A cloth bellows keeps dust off a robot's lift rails. Its lower hem must be held flat against the front of the moving carriage plate, along the plate's top edge.

- Datum: the middle of the plate's top edge. The plate is 404 mm wide.
- The plate has five M5 threads, 12 mm below the edge, at 0, ±96 and ±192 mm.
- The hem is 2 mm thick, punched to match, and covers the full width.
- The lift moves at 0.7 m/s and tugs the hem lightly at each reversal. No dust gap may open between the screws.
- Other screws' washers begin 33 mm below the edge.
- The bellows is a wearing part: the owner changes it with a hex key.
- Yearly need: 120.

Cloth tears at single screws, so the clamping force has to spread along the whole hem. A flat bar does this. Steel of 3.04 mm is stiff enough to bridge 96 mm between screws, where thin sheet would bow and let dust in.

The strip is 404 mm long, the plate's full width, and 24 mm high. Its five 5.5 mm holes lie on the middle line, so it presses evenly above and below the screws. It ends 24 mm below the edge, 9 mm short of the neighbouring washers. The outer holes are 10 mm from the ends, which keeps the hem's corners down.

S235 is laser-cut with 2 mm corner radii, so that no sharp corner cuts the cloth, and powder-coated. There are no bends or threads. When the bellows wears out, five screws free this hem and the strip goes back on.

The model, in FreeCAD:

```python
"""Upper strip. The origin is the middle of the face that presses on the hem, 12 mm below the plate's top edge; y points up, z away from the plate."""

import FreeCAD as App
import Part
from FreeCAD import Vector

T3 = 3.04
CLEAR = {4: 4.5, 5: 5.5, 6: 6.6, 8: 9, 10: 11, 12: 13.5}


def grid(xs, ys):
    return [(x, y) for x in xs for y in ys]


PLATE_W = 404
STRIP_X = (-192, -96, 0, 96, 192)
UPPER_STRIP_H = 24


def holes(d, at, depth):
    return [Part.makeCylinder(d / 2, depth, Vector(x, y, 0)) for x, y in at]


size = (PLATE_W, UPPER_STRIP_H)
t = T3
radius = 2
hole = CLEAR[5]
at = grid(STRIP_X, [0])

strip = Part.makeBox(*size, t, Vector(-size[0] / 2, -size[1] / 2, 0))
corners = [
    e for e in strip.Edges
    if abs(e.Vertexes[0].X - e.Vertexes[1].X) < 1e-6
    and abs(e.Vertexes[0].Y - e.Vertexes[1].Y) < 1e-6
]
strip = strip.makeFillet(radius, corners)

result = strip.cut(holes(hole, at, t))
Part.show(result)
```
